- The visible face of a keyboard drawer in a test cabinet.
- Opening in the frame: 450 × 70 mm. It must clear all four sides when the drawer moves.
- Behind it is the drawer's front wall, 424 × 52 mm, of 1.21 mm sheet. With the drawer shut, this wall's front stands 10.8 mm ahead of the frame. It has two 5.5 mm holes, 96 mm apart, at mid-height.
- In front, a bow handle with M5 threads at the same 96 mm.
- No gap into the cabinet should show when shut.
- Load: a hand's pull on the handle. 12 a year.

The drawer stops ahead of the frame, so a flat plate would leave an open slit all round. I fold a shallow tray instead: 460 × 80 mm, with 11 mm returns on all four sides. Its face stands 12 mm proud and laps the frame by 5 mm all round, and the returns stop 1 mm ahead of the frame.

A tray that enters the opening, 446 × 64 mm with 14 mm returns, would miss the brief: from straight ahead one would see into the cabinet, through slits of 2 mm at the sides and 3 mm above and below, and through the 2.9 mm square notch that folding leaves at each corner of the face. On the larger tray these notches lie in front of the frame, 2.1 mm outside the opening's edges. The tray never enters the opening, so it clears all four sides when the drawer moves; its top edge passes 2.9 mm under the screw heads of the start button's bracket.

The returns also stiffen the long, thin face and pass round the outside of the drawer's 424 × 52 mm front wall.

Two 5.5 mm holes at 96 mm match both drawer and handle. A single pair of M5 × 10 screws, put in from inside the drawer, clamps drawer wall, front and handle together, so no screw shows. The sheet is 1.21 mm DC01, laser-cut and folded without any tool of its own, then powder-coated.

CAD program (OpenSCAD, mm):

```openscad
// Drawer front. The middle of its visible face is the origin; the face lies on z = 0, its height runs along y, and the returns point to +z, toward the cabinet.

$fn = 96;

CLEAR = 5.5;  // ISO 273 medium clearance hole, M5
SHEET = 1.21;
BASE_BAR = 60;
BASE_Z = 110;
POST_L = 740;
FRAME_TOP = BASE_Z + POST_L;
MID_Z = 690;
BAND_Z0 = MID_Z + BASE_BAR / 2;
BAND_Z1 = FRAME_TOP - BASE_BAR;
DRAWER_BAY = 450;
CORNER_GAP = 0.5;
BAND_H = BAND_Z1 - BAND_Z0;
DRAWER_LAP = 5;  // over the frame, all round
DRAWER_GAP = 1;  // between the returns and the frame
DRAWER_PROUD = 12;
HANDLE_PITCH = 96;
eps = 0.01;

// A rectangle that stands on y = 0, with its two lower corners rounded.
module trough(w, depth, r) {
    hull() {
        for (x = [-w / 2 + r, w / 2 - r])
            translate([x, r]) circle(r);
        translate([-w / 2, r]) square([w, depth - r]);
    }
}

// The section of folded sheet; inside radii are one thickness.
module strip(w, depth, t) {
    difference() {
        trough(w, depth, 2 * t);
        translate([0, t]) trough(w - 2 * t, depth - t + eps, t);
    }
}

module pan(w, h, depth, t) {
    end = 2 * t + CORNER_GAP;
    rotate([90, 0, 0])
        linear_extrude(h - 2 * end, center = true) strip(w, depth, t);
    rotate([90, 0, 90])
        linear_extrude(w - 2 * end, center = true) strip(h, depth, t);
}

difference() {
    pan(DRAWER_BAY + 2 * DRAWER_LAP, BAND_H + 2 * DRAWER_LAP, DRAWER_PROUD - DRAWER_GAP, SHEET);
    for (x = [-HANDLE_PITCH / 2, HANDLE_PITCH / 2])
        translate([x, 0, -eps]) cylinder(d = CLEAR, h = SHEET + 2 * eps);
}
```
